An electrolyser's cell stack and the stand of its gas separators rest on a raised base on the floor slab. This is the rear half; 20 a year. Positions are in mm from the joint with the front half, on the stack's axis.

- Steelwork lies 240 above the slab: two sills to x 4,160, y ±730 to ±1,230, then a base plate to x 6,390, y ±1,230. Between the sills lie three cross members, 200 wide, at x 430, 1,630 and 2,860; they carry the cells' two rails, 160 wide, at y ±440.
- Load: 26 t from the stack, 7 t from the stand.
- Anchor screws 16 × 150, through 40 of steel: x 3,000, 4,900, 5,800; y ±1,170.
- Square ducts rise at (4,940, 0), 120 wide; (5,150, 70), 60; (5,350, −350), 100. The base plate leaves at least 40 free round each. Spilt lye must stay out.
- Into the ground go earth cables at x 2,300, 3,990, 5,350, y 1,310; hoses Ø12 at (6,460, −980), (6,460, 600); hoses Ø64 at (6,490, −850), (6,490, −650).

The steelwork needs a flat, heavy seat with many ways through it, so I pour a concrete block, 6,620 × 2,740 × 240, on the slab. Most of the stack's 26 t comes down where the two rails cross the three cross members. The rails run on 1,020 past the last cross member, so its two spots, 160 × 200 each, bear the most. Even all 26 t on these two would press with only 4 MPa, which concrete bears easily.

The block reaches 140 beyond the steel on each side and 230 at the end. These margins hold the earth sleeves, Ø40, and the hose sleeves, Ø40 and Ø90, clear of the steel.

Six pilot holes, Ø13 and 150 deep, take the anchors. The screws reach 110 into the concrete, and 90 remains under the holes.

Round each of the three ducts stands a rim 30 wide and 35 high. Lye that drips on the block must pool deeper than 35 before it enters a duct. But the base plate is 40 thick, so lye caught in its openings runs over the rims, 5 lower, before it runs off over the plate. The rims alone thus keep out drips, not a large spill, and they can't stand higher than the plate, as cables leave the largest duct flat over its rim. So I also seal the three ducts. Once the cables and hoses are in, a plug of closed-cell EPDM foam is pushed into each duct. On it, butyl putty, which withstands lye, is pressed round every single cable and hose, 50 deep, up to the rims' top. Lye that runs over the rims then stands on the putty, and what rises above the plate runs off over it. The rest stays in the plate's openings, about 5 deep on the putty, and must be sucked out after the spill. The rims keep at least 10 clear of the base plate. The sleeves are flush with the top, so they are sealed round their hoses and cables in the same way, up to the top of the block. The putty is laid on site, and anew wherever a cable or hose is changed; the model below shows the ducts and sleeves open.

The top edges have a chamfer of 10.

The part in build123d (millimetres):

```python
"""Rear stack plinth. Its origin is the corner at the joint, on the slab, 1370 from the stack's axis toward -y; the tables give places in the whole plant."""

from build123d import *

Z = Vector(0, 0, 1)
FLOOR = 400
STACK_PLINTH = (1310, 14020, 5230, 7970, 640)  # x0, x1, y0, y1, top
PLINTH_JOINT_X = 7400
POWER_DUCT_X, POWER_DUCT_Y, CONTROL_DUCT_X, CONTROL_DUCT_Y = 11005, 11235, 12300, 2850
RECTIFIER_DUCT_W = 600
PURGE_AT = (12550, 6670)
RISERS = {  # x, y, length and width of the ways up from the ducts
    "transformer": (2190, POWER_DUCT_Y, 760, 370), "thermometer": (1170, POWER_DUCT_Y + 135, 50, 50), "rectifier": (POWER_DUCT_X, 9850, RECTIFIER_DUCT_W, 320),
    "controls": (CONTROL_DUCT_X, 9700, 300, 240), "stand": (CONTROL_DUCT_X + 40, 6600, 120, 120), "holder": (16960, 4750, 100, 100),
    "spray pump": (11290, 1530, 100, 100), "spray gauge": (11190, CONTROL_DUCT_Y - 90, 50, 50), "skid": (8300, CONTROL_DUCT_Y, 220, 220),
    "purifier": (5110, CONTROL_DUCT_Y + 100, 1520, 100), "nitrogen": (*PURGE_AT, 60, 60), "feed water": (12750, 6250, 100, 100)}
UPSTAND_W, UPSTAND_H = 30, 35  # round the risers under the separators; with putty up to their top, they keep spilt lye out of the ducts
EARTH_SLEEVES = {  # where each bond goes down to the site's earth grid
    "stack": (9700, 7910), "stand": (12750, 7910), "negative pole": (11390, 7910), "scrubber": (13730, 3510), "holder": (18175, 3815), "skid": (9000, 3160),
    "purifier": (5900, 2790), "transformer": (1520, 11100), "cabinet": (10420, 9800)}
HOSE_SLEEVES = {  # where a hose goes down to the site's water, drain, nitrogen or vent line
    "oxygen sample": (13860, 5620), "hydrogen sample": (13860, 7200), "blowdown drain": (6740, 1610),
    "seal fill": (10520, 9085), "seal overflow": (10590, 9085), "holder drain": (15258, 1328),
    "packing vent": (8140, 1655), "packing purge": (8030, 2125), "intercooler drain": (8065, 1675), "receiver drain": (9420, 1900), "dryer vent": (4690, 2785)}
LYE_WATER_SLEEVES = {"lye cooler flow": (13890, 5750), "lye cooler return": (13890, 5950)}
SLEEVE_D, WIDE_SLEEVE_D = 40, 90
ANCHOR_L = 150
ANCHOR_PILOT = 13
AXIS_Y = 6600
SILL_ANCHORS = [(x, 1170) for x in (2700, 10400)]
SEP_X = 12750
STAND_ANCHORS = [(x, y) for x in (-450, 450) for y in (-1170, 1170)]
ON_BASE = (Align.CENTER, Align.CENTER, Align.MIN)


def at(origin, z=Z, x=None):
    """The place of a piece whose own z and x axes point along z and x."""
    return Plane(origin=origin, x_dir=x, z_dir=z).location


def cuboid(x0, x1, y0, y1, z0, z1, mode=Mode.ADD):
    with Locations(((x0 + x1) / 2, (y0 + y1) / 2, (z0 + z1) / 2)):
        Box(abs(x1 - x0), abs(y1 - y0), abs(z1 - z0), mode=mode)


def boss(start, way, length, d, mode=Mode.ADD):
    with Locations(at(start, way)):
        Cylinder(d / 2, length, align=ON_BASE, mode=mode)


def bore(start, way, length, d):
    boss(start, way, length, d, Mode.SUBTRACT)


def drill(holes, z, depth):
    """Upright holes (x, y, d) from z upward."""
    for x, y, d in holes:
        bore((x, y, z), Z, depth, d)


def cut_risers(x0, y0, z=0):
    """Through a slab, plinth or floor plate whose origin lies at x0, y0."""
    for x, y, length, width in RISERS.values():
        with Locations((x - x0, y - y0, z)):
            Box(length, width, FLOOR, align=ON_BASE, mode=Mode.SUBTRACT)


def cut_sleeves(x0, y0):
    for sleeves, d in ((EARTH_SLEEVES, SLEEVE_D), (HOSE_SLEEVES, SLEEVE_D), (LYE_WATER_SLEEVES, WIDE_SLEEVE_D)):
        drill([(x - x0, y - y0, d) for x, y in sleeves.values()], 0, FLOOR)


def plinth(x0, x1, y0, y1, top, anchors=(), pilot=ANCHOR_PILOT):
    """A block from its near corner, drilled for the anchors that fall on it."""
    with BuildPart() as part:
        cuboid(0, x1 - x0, 0, y1 - y0, 0, top - FLOOR)
        chamfer(part.edges().group_by(Axis.Z)[-1], 10)
        drill([(x - x0, y - y0, pilot) for x, y in anchors if x0 < x < x1], top - FLOOR - ANCHOR_L, ANCHOR_L)
        cut_risers(x0, y0)
        cut_sleeves(x0, y0)
    return part.part


def stack_anchors():
    return [(x, AXIS_Y + s * y) for s in (-1, 1) for x, y in SILL_ANCHORS] + [(SEP_X + x, AXIS_Y + y) for x, y in STAND_ANCHORS]


with BuildPart() as part:
    add(plinth(PLINTH_JOINT_X, *STACK_PLINTH[1:], stack_anchors()))
    with BuildSketch(Plane.XY.offset(STACK_PLINTH[4] - FLOOR)):
        for x, y, length, width in (RISERS[name] for name in ("stand", "nitrogen", "feed water")):
            with Locations((x - PLINTH_JOINT_X, y - STACK_PLINTH[2])):
                Rectangle(length + 2 * UPSTAND_W, width + 2 * UPSTAND_W)
                Rectangle(length, width, mode=Mode.SUBTRACT)
    extrude(amount=UPSTAND_H)

result = part.part
```
